- Hand lever that locks a drone arm's folding joint. Datum: its pivot, a 5 mm pin in a lug 14.4 mm wide. x runs along the lever, z up.
- At x 73 it carries a cross pin, 10 mm in diameter and 14 mm long. A 3 mm rod runs from there back toward the pivot, with an 8 mm spring around it; shut, its line passes 2.4 mm above the pivot.
- The rod pushes the cross pin outward with 540 N, and up to 760 N while the lever moves.
- Shut, the lever must stop 2 degrees below level. Under it lies a 44 mm round sleeve, its axis 31.5 mm below the pivot.
- A sprung catch pin, 2.5 mm thick, stands 1.7 mm out of the +y side of a second 14.4 mm lug at x 21.5, z -5.3, and has its 8 mm knob on the other side. It must snap in by itself. With the lever shut, this lug reaches up to z 7, and its end slopes down and out to x 30 at z -8.
- Gloved hands, at most 50 N.
- 900 a year.

The lever is a pulled bar with a handle, milled from aluminium 6061-T6 and anodised.

It reaches 99 mm from the pivot. Shut, the rod's line passes 2.4 mm from the pivot, so 540 N needs only 13 N at the tip, plus friction. The top is a 4 mm plate, 22 mm wide with a 30 mm head, and its upper edges are chamfered for the hand. Over the lugs and the spring it is milled down to 2.2 mm.

Below it, two 3.6 mm cheeks straddle the lugs, 14.8 mm apart. At the pivot they bear 760 / (2 x 3.6 x 5) = 21 MPa. Further out an 8.6 mm slot makes room for the spring. The round knuckle about the cross pin, 7.3 mm in radius, comes down on the sleeve and sets the shut position.

One cheek has an eye with a 3 mm hole for the catch pin. A 45 degree ramp, 1.9 mm deep, on its inner side pushes the pin back as the lever shuts.

The model, in build123d:

```python
"""Lever."""

import math
from build123d import *

SMALL_BLEND = 3.2
POCKET_CORNER = 4.2
LUG_W = 14.4
LEVER_PIN_D = 5
ROD_SLOT_W, ROD_SLOT_DEPTH = 3.5, 4
RUNNING = 0.03
LEVER_NOSE, NOSE_R, LEVER_TIP = -9, 30, 99
LEVER_TOP, LEVER_UNDER, LEVER_ROOF, LEVER_RIB = 9.5, 5.5, 7.3, -1
HEAD_W, HEAD_END, CHEEK_R = 30, 15, 5.5
SHANK_W, SHANK_START, TIP_CORNER, LEVER_CHAMFER = 22, 21, 3, 1.5
CHANNEL_W, CHANNEL_END = LUG_W + 0.4, 32
RIB_START, RIB_END = 37, 84
LEVER_ARM, KNUCKLE_R = 73, 7.3
FORK_W, FORK_START, FORK_END = 8.6, 54, 86  # room for the rod's spring between the knuckle's cheeks
EYE, EYE_R, EYE_HOLE = (21.5, -5.3), 3.6, 3
RAMP_W = 1.9
KNUCKLE_D = 10
BELOW = (Align.CENTER, Align.CENTER, Align.MAX)
SIDES = (1, -1)


def turned(point, angle, about=(0, 0)):
    """A point of the plane, turned about the origin and then carried to another point."""
    c, s = math.cos(math.radians(angle)), math.sin(math.radians(angle))
    return about[0] + point[0] * c - point[1] * s, about[1] + point[0] * s + point[1] * c


def touching(point, centre, radius, side):
    """Where the tangent from a point touches a circle; side 1 is anticlockwise about the centre."""
    dx, dy = point[0] - centre[0], point[1] - centre[1]
    return turned((radius, 0), math.degrees(math.atan2(dy, dx) + side * math.acos(radius / math.hypot(dx, dy))), centre)


def near(vertices, *points):
    return [min(vertices, key=lambda v: math.dist((v.X, v.Y), p)) for p in points]


def lever_plan(widths, end):
    """The lever from above: a round nose, and then each (x, width) up to the end."""
    half = [*[(x, w / 2) for x, w in widths], (end, widths[-1][1] / 2)]
    corner = (LEVER_NOSE + NOSE_R - math.sqrt(NOSE_R**2 - half[0][1] ** 2), half[0][1])
    both = lambda points: [(x, s * y) for x, y in points for s in SIDES]
    left, right = both([corner])
    with BuildSketch() as plan:
        with BuildLine():
            Polyline(right, *[(x, -y) for x, y in half], *half[::-1], left)
            ThreePointArc(left, (LEVER_NOSE, 0), right)
        make_face()
        fillet(near(plan.vertices(), *both(half[:-1])), POCKET_CORNER)
        fillet(near(plan.vertices(), *both([corner, half[-1]])), TIP_CORNER)
    return plan.sketch


def lever_side(side):
    """Only the cheek on side 1 has the eye."""
    nose, waist, knuckle = (LEVER_NOSE, LEVER_UNDER), (EYE[0] - 3 * EYE_R, LEVER_RIB), (LEVER_ARM, 0)
    rib_end, tail = (LEVER_ARM - 1.5 * KNUCKLE_R, LEVER_RIB), (RIB_END, LEVER_UNDER)
    with BuildSketch() as outline:
        with BuildLine():
            a, b = touching(nose, (0, 0), CHEEK_R, 1), touching(waist, (0, 0), CHEEK_R, -1)
            c, d = touching(rib_end, knuckle, KNUCKLE_R, 1), touching(tail, knuckle, KNUCKLE_R, -1)
            ThreePointArc(a, (0, -CHEEK_R), b)
            Polyline(b, waist, rib_end, c)
            ThreePointArc(c, (LEVER_ARM, -KNUCKLE_R), d)
            Polyline(d, tail, (LEVER_TIP + 1, LEVER_UNDER), (LEVER_TIP + 1, LEVER_TOP + 1), (LEVER_NOSE - 1, LEVER_TOP + 1), (LEVER_NOSE - 1, LEVER_UNDER), nose, a)
        make_face()
        if side > 0:
            with Locations(EYE):
                Circle(EYE_R)
                Rectangle(2 * EYE_R, -EYE[1], align=(Align.CENTER, Align.MIN))
            fillet(near(outline.vertices(), *[(EYE[0] + s * EYE_R, LEVER_RIB) for s in SIDES]), SMALL_BLEND)
        fillet(near(outline.vertices(), waist, rib_end, tail), SMALL_BLEND)
    return outline.sketch


def lever_plate():
    return lever_plan([(HEAD_END, HEAD_W), (SHANK_START, SHANK_W)], LEVER_TIP)


def lever_rib():
    return lever_plan([(RIB_START, SHANK_W), (RIB_START + 2 * POCKET_CORNER, LUG_W)], LEVER_TIP - 2 * TIP_CORNER)


def lever_fork():
    with BuildSketch() as fork:
        with Locations(((FORK_START + FORK_END) / 2, 0)):
            RectangleRounded(FORK_END - FORK_START, FORK_W, SMALL_BLEND)
    return fork.sketch


plate, rib, fork, with_eye, plain = lever_plate(), lever_rib(), lever_fork(), lever_side(1), lever_side(-1)
with BuildPart() as lever:
    with BuildSketch(Plane.XY.offset(LEVER_UNDER)):
        add(plate)
    extrude(amount=LEVER_TOP - LEVER_UNDER)
    chamfer(lever.faces().sort_by(Axis.Z)[-1].edges(), LEVER_CHAMFER)
    with BuildSketch(Plane.XY.offset(LEVER_UNDER)):
        add(rib)
    extrude(amount=-SHANK_W)
    with BuildSketch(Plane.XZ):
        add(with_eye)
    extrude(amount=HEAD_W, both=True, mode=Mode.INTERSECT)
    with BuildSketch(Plane.XZ):
        with Locations(EYE):
            Rectangle(4 * EYE_R, 4 * EYE_R)
        add(plain, mode=Mode.SUBTRACT)
    extrude(amount=HEAD_W, mode=Mode.SUBTRACT)
    with BuildSketch(Plane.XY.offset(LEVER_ROOF)):
        RectangleRounded(2 * CHANNEL_END, CHANNEL_W, POCKET_CORNER)
        add(fork)
    extrude(amount=-SHANK_W, mode=Mode.SUBTRACT)
    with BuildSketch(Plane.YZ.offset(EYE[0])), Locations((0, EYE[1] - EYE_R)):
        Trapezoid(CHANNEL_W + 2 * RAMP_W, RAMP_W, 45, align=(Align.CENTER, Align.MIN))
    extrude(amount=EYE_R, both=True, mode=Mode.SUBTRACT)
    with Locations((LEVER_ARM, 0, ROD_SLOT_DEPTH)):
        Box(2 * LEVER_ARM, ROD_SLOT_W, SHANK_W, align=BELOW, mode=Mode.SUBTRACT)
    with BuildSketch(Plane.XZ):
        Circle((LEVER_PIN_D + RUNNING) / 2)
        with Locations((LEVER_ARM, 0)):
            Circle(KNUCKLE_D / 2)
        with Locations(EYE):
            Circle(EYE_HOLE / 2)
    extrude(amount=HEAD_W, both=True, mode=Mode.SUBTRACT)

result = lever.part
```
